- Ties the floor sheet of an electronics case to an upright wall, at places where a full-length bar would collide with switches and sockets.
- Datum: upper face of the floor sheet and inner face of the wall.
- An M3 screw comes up through the floor, 4.76 mm from the wall. Another comes through the wall, 32.3 mm above the floor and in line with the first. Both reach 7.3 mm past the sheets.
- Neighbouring sockets and nuts leave 5.5 mm to either side of the screws. Inward there are 15 mm, upward 45 mm.
- The screws are undone for repairs.
- Load: handling of a case of 8 kg.
- Dry, indoors, out of sight.
- 1,200 a year.

Only 11 mm of width is free, and two threads must fit in it. A length of 9.525 mm square 6061-T6 bar does that with no shaping: saw to 38 mm, drill, tap and tumble off the burrs.

The bar's half width is 4.76 mm. With the floor screw in its centre, one side lies flat on the wall and 0.7 mm stays free to each neighbour. Round an M3 core hole of 2.5 mm, 3.5 mm of metal remains.

The lower thread is 9 mm deep, more than the 7.3 mm the screw reaches. The upper one goes right through, which is easier to tap, and the screw's end stays inside the bar. It sits 32.3 mm up, leaving 5.7 mm to the top. The two holes are more than 20 mm apart, so the screws cannot meet.

The model, in FreeCAD:

```python
"""Cleat. The origin is on the floor screw's axis, at the floor sheet's upper face; the wall's inner face is at y = -BAR / 2."""

import FreeCAD as App
import Part
from FreeCAD import Vector

PITCH = {3: 0.5, 4: 0.7, 5: 0.8, 6: 1, 8: 1.25}
CORE = {3: 2.5, 4: 3.3, 5: 4.2, 6: 5, 8: 6.8}
PANEL_T = 2.66
BAR = 9.525
CLEAT_H = 38
CLEAT_Z = 35

# point, direction into the bar, d, depth
CLEAT_TAPS = [
    (Vector(0, 0, 0), Vector(0, 0, 1), 3, 9),
    (Vector(0, -BAR / 2, CLEAT_Z - PANEL_T), Vector(0, 1, 0), 3, BAR),
]


def drill(shape, taps):
    for point, direction, d, depth in taps:
        shape = shape.cut(Part.makeCylinder(d / 2, depth, point, direction))
        shape = shape.cut(Part.makeCylinder(CORE[d] / 2, depth + 3 * PITCH[d], point, direction))
    return shape


cleat = Part.makeBox(BAR, BAR, CLEAT_H, Vector(-BAR / 2, -BAR / 2, 0))
cleat = drill(cleat, CLEAT_TAPS)

result = cleat
Part.show(result)
```
